A see-through flap keeps hands away from swinging cranks on a test rig, and has to open sideways for service. Take the deck's top and the outer edge of the left-hand post as datum. The post is 40 mm wide, and both posts end 295 mm above the deck. The hinge pins stand at 838 mm, with hinge centres at 70 and 220 mm height. Each hinge has four M4 holes, 20 and 27 mm from the pin by turns from the top down, at 39 and 13 mm above and below its centre. A latch with M4 screws at 57 and 84 mm sits at 254 mm height. Its keeper is screwed to the left post's outer side and reaches 12 mm out past the flap. The flap serves both sides of the rig, so 20 are needed a year.

People watch the cranks through it and may knock it, so I choose polycarbonate, which doesn't splinter as acrylic does. At 5 mm it is stiff enough to hang from two hinges, and weighs about 1.4 kg.

The pane is a plain rectangle, 831 x 290 mm. It covers all but 2 mm of the left post, which it rests on when shut, and ends 5 mm before the hinge pins. It starts 5 mm above the deck and ends level with the posts' tops.

Through a gap of 15 mm under the pane, fingers would reach the cranks, which run 83 mm behind it; ISO 13857 asks for 120 mm behind such a slot. Behind a slot of 5 mm it asks for only 10 mm, so the lower edge stands 5 mm above the deck. If the left edge were level with the post's outer edge, it would touch the latch's keeper, which it has to swing past, and the pane grows by about 0.5 mm when it warms by 10 degrees. So that edge stands back 2 mm, which leaves about 1.5 mm when the pane is warm.

The flap doesn't stop a hand that reaches over its top edge or round its posts to the cranks. The rig is open from the top edge up to its doors, 759 mm higher, and beside the flap as far as the frame's corner posts: 411 mm from the latch's post and 877 mm from the hinges' post. The rig's end on the latch's side is open too, below the table and for 909 mm above it, and the cranks run only about 0.5 m inside. I ask the doors' designer for interlocked guards over these openings, front, rear and at that end, and down to the deck beside the flap. The cranks also pass through slots in the deck and reach 12 mm below the base rails, where a hand or foot fits through the 122 mm above the floor. So I ask for fixed guards round their lower ends as well. The rig mustn't run without all of them.

It is routed from flat sheet in one clamping, with its ten holes. They are 4.5 mm, for M4 screws with a little play. The corners have a 3 mm radius so that they don't catch sleeves. There are no bends and no countersinks, so the pane can be turned over, and one piece fits the front and the rear.

The model, in CadQuery:

```python
"""Shield. The deck's top is at z = 170 and the left post's outer edge at x = -674; y = 0 is the middle of the pane's thickness."""

import cadquery as cq

CLEAR = {3: 3.4, 4: 4.5, 5: 5.5, 6: 6.6, 8: 9, 10: 11}
KNUCKLE = 8
PROFILE = 40
HALF = PROFILE / 2
SHIELD_POST_X, SHIELD_TOP, SHIELD_LOW, SHIELD_T = (-654, 188), 465, 175, 5  # 5 mm above the deck, so that fingers don't reach the cranks
KEEPER_GAP = 2  # the left edge swings past the latch's keeper
SHIELD_PIN = SHIELD_POST_X[1] - HALF - KNUCKLE / 2
SHIELD_HINGE_Z = (240, 390)
SHIELD_HINGE_HOLES = ((-20, 39), (-27, 13), (-20, -13), (-27, -39))
SHIELD_LATCH_Z, SHIELD_LATCH_SCREWS = 424, (-617, -590)

SHIELD_LEFT = SHIELD_POST_X[0] - HALF + KEEPER_GAP
SHIELD_RIGHT = SHIELD_PIN - KNUCKLE / 2 - 1
SHIELD_SCREWS = [(SHIELD_PIN + x, z + dz) for z in SHIELD_HINGE_Z for x, dz in SHIELD_HINGE_HOLES]

shield = (
    cq.Workplane("XZ", origin=((SHIELD_LEFT + SHIELD_RIGHT) / 2, 0, (SHIELD_LOW + SHIELD_TOP) / 2))
    .box(SHIELD_RIGHT - SHIELD_LEFT, SHIELD_TOP - SHIELD_LOW, SHIELD_T)
    .edges("|Y")
    .fillet(3)
    .copyWorkplane(cq.Workplane("XZ", origin=(0, -SHIELD_T / 2, 0)))
    .pushPoints(SHIELD_SCREWS + [(x, SHIELD_LATCH_Z) for x in SHIELD_LATCH_SCREWS])
    .hole(CLEAR[4])
)

result = shield
```
